- Shows the part number of a server door to someone who has it open, for ordering a spare.
- It goes on the inside of the door, on a flat moulded face of black PC-ABS. Ribs and an air slot leave 14 x 27 mm free there.
- Hands and keys brush past it, and cooling air flows by at up to 40 °C. It must stay on and readable for the server's life.
- It carries no load, and is put on by hand at the bench.
- 40,000 a year.

Polyester film, 0.1 mm thick and self-adhesive, suits a part that only has to be read. Unlike paper it does not tear or go soft when hands rub it, and 40 °C is no trouble for it. White film gives dark print good contrast against the black door.

The size is 25 x 12.7 mm. That leaves about 1 mm at each end and 0.6 mm at each side of the free face, so a label placed by hand still lies flat and does not climb a rib or hang into the air slot. The corners are rounded to 1.5 mm, because a sharp corner is the first place to lift when something brushes past.

It is printed on the roll and cut with a steel-rule die, a cheap tool that makes the round corners at no extra cost.

CAD program (FreeCAD, mm):

```python
"""Label."""

import FreeCAD as App
import Part
from FreeCAD import Vector

LABEL_W = 12.7
LABEL_L = 25
LABEL_R = 1.5
LABEL_T = 0.1

label = Part.makeBox(LABEL_W, LABEL_L, LABEL_T, Vector(-LABEL_W / 2, -LABEL_L / 2, 0))
corners = [
    e for e in label.Edges
    if abs(e.Vertexes[0].Z - e.Vertexes[1].Z) > LABEL_T / 2
]
result = label.makeFillet(LABEL_R, corners)

Part.show(result)
```
